- The turning plate on which a transport robot carries shelves of 500 kg.
- It bolts onto a slewing ring's outer race: 384 over the teeth, eight M8 threads on a 336 circle. Datum: that face and its axis.
- On top lies a pad, 476 inside and 660 outside, which alone touches the shelf. It has sixteen M4 screws, eight each on circles of 508 and 636.
- A plastic skirt hangs underneath from eight M4 screws on a 618 circle.
- The plate turns in a cover opening of 666.
- A fixed camera housing, 213 across, rises through its middle.
- An inductive switch, range 2, looks up from 1 below the plate, 205 from the axis. It needs one mark per turn.
- Worst load: 4,905 N with 910 N m of tipping.
- 300 a year; light weight matters.

The shelf rests well outside the bearing, so the plate works as a ring bent over its inner edge. Spread evenly, the load at the pad's 284 mm mean radius gives 4,905 × 116 / (2π × 168) = 539 N mm per mm at the bolt circle, or 32 MPa in 10 mm of plate. Tipping shifts the load to one side, where the shelf presses about 2.5 times as hard: about 80 MPa, or 92 MPa between the countersinks. 6061 takes it easily at a third of steel's weight.

I laser-cut the disc from ground plate, which is flat enough without milling. It is 660 mm across, 3 mm inside the cover, with a 216 mm bore round the camera housing.

The eight M8 screws are countersunk, so nothing stands up toward the shelf. All M4 holes are tapped in the plate.

A recess underneath, 16 mm wide and 4 mm deep, is the switch's mark: there the metal is 5 mm away, out of its range.

The part in build123d (millimetres):

```python
"""Load plate."""

from math import cos, radians, sin
from build123d import *

plate_d = 660
plate_t = 10
plate_bore, plate_bolt_circle, plate_bolts = 216, 336, 8
pad_screw_circles, pad_screws = (508, 636), 8
apron_circle = 618
apron_screws = 8
home_radius = 205
home_recess_d = 16
home_recess_depth = 4
CLEAR = {3: 3.4, 4: 4.5, 5: 5.5, 6: 6.6, 8: 9}
COUNTERSINK_D = 18
DOWN = (Align.CENTER, Align.CENTER, Align.MAX)
FLIP = Rot(180, 0, 0)


def polar(radius, azimuth):
    return radius * cos(radians(azimuth)), radius * sin(radians(azimuth))


def circle_of(diameter, count, z=0, start=0):
    return [Pos(*polar(diameter / 2, start + 360 * k / count), z) for k in range(count)]


pad_holes = circle_of(pad_screw_circles[0], pad_screws) + circle_of(pad_screw_circles[1], pad_screws, start=180 / pad_screws)
apron_holes = circle_of(apron_circle, apron_screws)


def drill(places, diameter, depth=None):
    """Holes along -z of each place; right through, without a depth."""
    with Locations(*places):
        if depth:
            Cylinder(diameter / 2, depth, align=DOWN, mode=Mode.SUBTRACT)
        else:
            Hole(diameter / 2)


def countersink(places):
    """For ISO 10642 M8."""
    with Locations(*places):
        CounterSinkHole(CLEAR[8] / 2, COUNTERSINK_D / 2, counter_sink_angle=90)


with BuildPart() as plate:
    with BuildSketch():
        Circle(plate_d / 2)
        Circle(plate_bore / 2, mode=Mode.SUBTRACT)
    extrude(amount=plate_t)
    countersink(circle_of(plate_bolt_circle, plate_bolts, plate_t))
    drill(pad_holes + apron_holes, 4)
    drill([Pos(-home_radius, 0) * FLIP], home_recess_d, home_recess_depth)  # the home switch finds this recess

result = plate.part
```
